Computer deck in a robot's tower, 60 a year. Datum: robot centre, X forward, Y left; deck top at height 864.

It rests on four brackets, M6 at (-121,±160) and (-19,±160), beside 40 mm square pillars at (-70,±160). The panels' inside is 258 half wide; the screen needs x above 170.

M4 groups, centre and pitch: (-195,-3) 120×160; (-38,-68) 90×100; (-38,70) 90×60; (70,-75) 60×80; (65,75) 50×50; (-160,164) 36×22. Together 4.4 kg.

An actuator hangs by M5 at (95,0) and (55,0) and pushes the deck up with 300 N.

Air ducts, 79×37 inside, end below at (-135,±119). Cables climb at (10,±171) and (50,±171) in grommets for 32 mm holes. Panels need 6 mm pins at (-87,±227) and (-139,±223), and M5 threads at (-25,±215). A door hinge turns on M6 at (-250,180); its 8 mm stop screw sweeps 85 degrees at radius 25, clockwise from 45 degrees.

The actuator sets the load. It pushes 300 N at x = 95, while the nearest brackets are at x = -19: 300 × 114 = 34 N m. Over some 480 mm of 4 mm sheet that is 34,200/(480 × 16/6) = 27 MPa on average. Stress gathers near the brackets, but 5052 aluminium has about seven times that in hand.

I laser-cut the deck from 4 mm sheet. It needs no folds, so every position comes from one cut. The holes for pins and clinch nuts are drilled to size afterwards, since those are pressed in.

The sides follow the panels 9 mm under their outer surface, which leaves 6 mm inside a 3 mm wall. Front and back are cut straight, at about x = 131 and -280. The pillars pass through 41 mm square openings, so the deck drops over them from above. The hinge's stop runs in a curved slot 9 mm wide, whose far end stops the open door without a further piece.

CAD program (FreeCAD, mm):

```python
"""Upper deck. Its underside, at height 860, lies on z = 0; x and y count from the robot's centre."""

import math
import FreeCAD as App
import Part
from FreeCAD import Vector

HEIGHT = 1500
HEAD_INSET = 8
TOWER = [
    (40, -343, 343, 343, 0, 2, 2),
    (105, -343, 343, 343, 0, 2, 2),
    (215, -330, 320, 323, -6, 2, 2),
    (450, -328, 294, 298, -25, 2.1, 2.15),
    (650, -328, 271, 282, -45, 2.2, 2.3),
    (850, -325, 232, 263, -65, 2.1, 2.5),
    (1100, -319, 160, 236, -90, 2.2, 2.8),
    (1240, -314, 125, 219, -105, 2.5, 3),
    (1300, -312, 98, 207, -110, 2.4, 3),
    (1360, -310, 58, 184, -120, 2.2, 2.8),
    (1420, -307, 29, 170, -130, 2.2, 2.7),
    (1470, -304, 3, 160, -145, 2.2, 2.7),
    (1520, -300, -50, 148, -170, 2.3, 2.7),
]
SCREEN_TILT, SCREEN_X, SCREEN_Z = 21, 210, 956
CHEST_HALF, CHEST_FOOT, CHEST_TOP, CHEST_R = 158, -270, 335, 65  # in the screen's plane
CHEST_FLARE, CHEST_DEPTH, CHEST_BLEND, CHEST_EDGE, CROWN_R = 0.35, 220, 45, 22, 34
DECK_T = 4
UPPER_Z = 860
UPPER_TOP = UPPER_Z + DECK_T
DECK_CLEAR = 9
UPPER_SPAN = (56, 150)
PILLAR = 40
PILLAR_X = -70
PILLAR_Y = 160
BRACKET_HOLE = 31
GROMMET_D = 32
RISERS = [(x, y) for y in (171, -171) for x in (10, 50)]
RIB_SCREW = 34
SHELL_PIN = (6, 12)
FRONT_UPPER_SCREW = (-25, 215)
SIDE_UPPER_PINS = (111, 122)  # bearings
FAN_X = -135
DUCT_W = 84
DUCT_WALL = 2.5
DUCT_YS = (98, 140)
UNITS = {
    "Gas sensor": ((-160, 164), (36, 22)),
    "Navigation computer": ((-195, -3), (120, 160)),
    "Image computer": ((-38, -68), (90, 100)),
    "Converter": ((-38, 70), (90, 60)),
    "Router": ((70, -75), (60, 80)),
    "Amplifier": ((65, 75), (50, 50)),
}
HINGE_X, HINGE_Y, DOOR_SWING = -250, 180, 85
TAIL_R = 25
TAIL_ANGLE = 45
TAIL_SLOT = 9
TRIGGER_X = 95
TRIGGER_SCREWS = [(0, 0), (-40, 0)]
CLEAR = {4: 4.5, 5: 5.5, 6: 6.6}
CLINCH = {5: (6.4, 8.7, 2)}  # hole, body, height
UP = Vector(0, 0, 1)
AHEAD = Vector(1, 0, 0)
LEFT = Vector(0, 1, 0)
SIN, COS = math.sin(math.radians(SCREEN_TILT)), math.cos(math.radians(SCREEN_TILT))
FAR = 400


def polar(r, angle):
    return Vector(r * math.cos(math.radians(angle)), r * math.sin(math.radians(angle)), 0)


def grid(long, wide, centre=(0, 0)):
    return [(centre[0] + u * long / 2, centre[1] + v * wide / 2) for u in (1, -1) for v in (1, -1)]


def both(spots):
    """The spots and their mirror images on the right side."""
    return [(x, side * y) for side in (1, -1) for x, y in spots]


def holes(d, spots):
    return [Part.makeCylinder(d / 2, DECK_T + 2, Vector(x, y, -1)) for x, y in spots]


def windows(long, wide, spots):
    return [Part.makeBox(long, wide, DECK_T + 2, Vector(x - long / 2, y - wide / 2, -1)) for x, y in spots]


def arcs(points):
    return [Part.Arc(*points[k:k + 3]).toShape() for k in range(0, len(points) - 2, 2)]


def tower_row(z):
    """The tower's sizes at a height, on curves through its rows that never overshoot them."""
    k = min(max(sum(r[0] <= z for r in TOWER) - 1, 0), len(TOWER) - 2)

    def rate(i, c):
        p, q = ((TOWER[j + 1][c] - TOWER[j][c]) / (TOWER[j + 1][0] - TOWER[j][0]) for j in (max(i - 1, 0), min(i, len(TOWER) - 2)))
        return 2 * p * q / (p + q) if p * q > 0 else 0

    a, b = TOWER[k:k + 2]
    h = b[0] - a[0]
    t = (z - a[0]) / h
    return [(1 + 2 * t) * (1 - t) ** 2 * a[c] + t * (1 - t) ** 2 * h * rate(k, c) + t * t * (3 - 2 * t) * b[c] + t * t * (t - 1) * h * rate(k + 1, c) for c in range(1, 7)]


def corner(a, b, r):
    """Distance from the rounded edge between two faces that lie a and b away."""
    return math.hypot(max(a + r, 0), max(b + r, 0)) + min(max(a, b) + r, 0) - r


def outside(x, y, z):
    """How far a point is outside the skin: the tower, with the chest blended on, faced for the screen and crowned."""
    rear, front, half, mid, n_front, n_rear = tower_row(z)
    long, n = (front - mid, n_front) if x > mid else (mid - rear, n_rear)
    tower = ((abs((x - mid) / long) ** n + abs(y / half) ** n) ** (1 / n) - 1) * half
    out, up = (x - SCREEN_X) * COS + (z - SCREEN_Z) * SIN, (z - SCREEN_Z) * COS - (x - SCREEN_X) * SIN
    chest = corner(abs(y) - CHEST_HALF, max(CHEST_FOOT - up, up - CHEST_TOP), CHEST_R) + CHEST_FLARE * out * (1 + out / CHEST_DEPTH)
    body = -corner(-tower, -chest, CHEST_BLEND)
    return corner(corner(body, out - HEAD_INSET, CHEST_EDGE), z - HEIGHT - HEAD_INSET, CROWN_R)


def skin_point(start, way):
    """Where a ray from inside meets the skin, and the normal there."""
    near, far = 0, 2 * FAR
    for _ in range(28):
        t = (near + far) / 2
        spot = start + way * t
        near, far = (t, far) if outside(spot.x, spot.y, spot.z) < 0 else (near, t)
    slopes = []
    for w in (AHEAD, LEFT, UP):
        p, q = spot + w * 0.02, spot - w * 0.02
        slopes.append(outside(p.x, p.y, p.z) - outside(q.x, q.y, q.z))
    normal = Vector(*slopes)
    normal.normalize()
    return spot, normal


def plan(z, bearing, depth):
    """The point of a level's outline at a bearing, so far under the skin."""
    way = polar(1, bearing)
    spot, normal = skin_point(Vector(0, 0, z), way)
    point = spot - way * (depth / normal.dot(way))
    return round(point.x, 2), round(point.y, 2)


def spread(first, last, count):
    return [first + (last - first) * k / (count - 1) for k in range(count)]


def rib_spot(z, bearing):
    return tuple(round(v) for v in plan(z, bearing, RIB_SCREW))


PILLARS = both([(PILLAR_X, PILLAR_Y)])
BRACKET_SPOTS = both([(PILLAR_X + end * (PILLAR / 2 + BRACKET_HOLE), PILLAR_Y) for end in (1, -1)])


def unit_screws():
    return [spot for place, pitch in UNITS.values() for spot in grid(*pitch, place)]


def deck_plan(z, span, clear=DECK_CLEAR):
    """A deck's outline: it follows the skin on each side, and is cut straight in front and behind."""
    left = [Vector(*plan(z, a, clear), 0) for a in spread(*span, 9)]
    right = [Vector(p.x, -p.y, 0) for p in reversed(left)]
    rear = Part.LineSegment(left[-1], right[0]).toShape()
    front = Part.LineSegment(right[-1], left[0]).toShape()
    return Part.Face(Part.Wire(arcs(left) + [rear] + arcs(right) + [front]))


def tail_slot():
    play = math.degrees((TAIL_SLOT - 8) / 2 / TAIL_R)
    first, last = TAIL_ANGLE - DOOR_SWING + play, TAIL_ANGLE + 2 * play
    middle = (first + last) / 2
    inner, outer = TAIL_R - TAIL_SLOT / 2, TAIL_R + TAIL_SLOT / 2
    edges = arcs([
        polar(outer, first),
        polar(outer, middle),
        polar(outer, last),
        polar(TAIL_R, last) + polar(TAIL_SLOT / 2, last + 90),
        polar(inner, last),
        polar(inner, middle),
        polar(inner, first),
        polar(TAIL_R, first) + polar(TAIL_SLOT / 2, first - 90),
        polar(outer, first),
    ])
    slot = Part.Face(Part.Wire(edges)).extrude(Vector(0, 0, DECK_T + 2))
    return slot.translated(Vector(HINGE_X, HINGE_Y, -1))


def pillar_ways():
    ways = windows(PILLAR + 1, PILLAR + 1, PILLARS)
    ways += holes(CLEAR[6], BRACKET_SPOTS)
    ways += holes(GROMMET_D, RISERS)
    ways += holes(CLEAR[6], [(HINGE_X, HINGE_Y)])
    return ways + [tail_slot()]


deck = deck_plan(UPPER_TOP, UPPER_SPAN).extrude(Vector(0, 0, DECK_T))

cuts = pillar_ways()
cuts += holes(CLEAR[4], unit_screws())
cuts += holes(CLEAR[5], [(TRIGGER_X + x, y) for x, y in TRIGGER_SCREWS])
cuts += holes(CLINCH[5][0], both([FRONT_UPPER_SCREW]))
cuts += holes(SHELL_PIN[0], both([rib_spot(UPPER_TOP, a) for a in SIDE_UPPER_PINS]))
for duct in windows(DUCT_W - 2 * DUCT_WALL, DUCT_YS[1] - DUCT_YS[0] - 2 * DUCT_WALL, both([(FAN_X, sum(DUCT_YS) / 2)])):
    cuts.append(duct.makeFillet(3, [e for e in duct.Edges if e.BoundBox.ZLength > DECK_T]))

result = deck.cut(cuts)
Part.show(result)
```
